- Carries three units in the front bay of a small electric bus: coolant pump (2.2 kg), coolant tank (4.5 kg) and brake fluid reservoir (1.1 kg).
- Datum: bus centreline for x; y forward from the front axle.
- It rests on two steel rails, 60 wide, centred at x = ±280 and ending at y = 585. It is welded to both, and painted with the frame.
- M8 x 16 screws from above, through feet 6 thick:
  - pump at x = -237 and -83, y = 505
  - tank at x = 78 and 322, y = 505
  - reservoir at x = ±52, y = 555
- The reservoir's case reaches forward to y = 605.
- Units are changed from above; nobody can hold a nut underneath.
- Load: 5 g on rough roads. Spray reaches the bay.
- 200 a year.

Because nothing can be held from below, the tray needs threads of its own. A flat S355 plate 8 mm thick gives an M8 screw one diameter of thread, and the 16 mm screw reaches right through it after the 6 mm foot.

Strength doesn't decide the thickness. The units weigh 7.8 kg, or 383 N at 5 g. Even placed in the middle of the 500 mm between the rails, that is 48 N m on 3,090 mm³, about 15 MPa. Thinner sheet would carry it, but would need six welded nuts.

The outline is a plain 700 x 290 rectangle with 20 mm corners. It covers the full width of both rails and leaves 28 mm beyond the tank's outer screw. In front it runs 40 mm past the rails, so that the reservoir stands wholly on it. The six holes miss the rails, so the screw tips come out free.

It is laser-cut, then drilled and tapped, and needs no folds.

The part in FreeCAD (millimetres):

```python
"""Pump tray. Here y runs forward from the middle of the bus, so the front axle is at y = 1875; z = 0 is the plate's middle plane."""

import FreeCAD as App
import Part
from FreeCAD import Vector

PLATE_T = 8
# each unit: centre, length
PUMP = ((-160, 2380), 130)
TANK = ((200, 2380), 220)
RESERVOIR = ((0, 2430), 80)
EAR = 24


def plate(x0, x1, y0, y1, radius, thickness, holes=()):
    """A flat piece about its middle plane; holes are (diameter, centres)."""
    part = Part.makeBox(x1 - x0, y1 - y0, thickness, Vector(x0, y0, -thickness / 2))
    corners = [e for e in part.Edges if e.BoundBox.ZLength > thickness / 2]
    part = part.makeFillet(radius, corners)
    for d, centres in holes:
        part = part.cut([Part.makeCylinder(d / 2, thickness + 2, Vector(x, y, -thickness / 2 - 1)) for x, y in centres])
    return part


def unit_screws(*units):
    return [(x + side * (length + EAR) / 2, y) for (x, y), length in units for side in (-1, 1)]


def top_tray(half, *units):
    return plate(-half, half, 2210, 2500, 20, PLATE_T, [(8, unit_screws(*units))])


result = top_tray(350, PUMP, TANK, RESERVOIR)
Part.show(result)
```
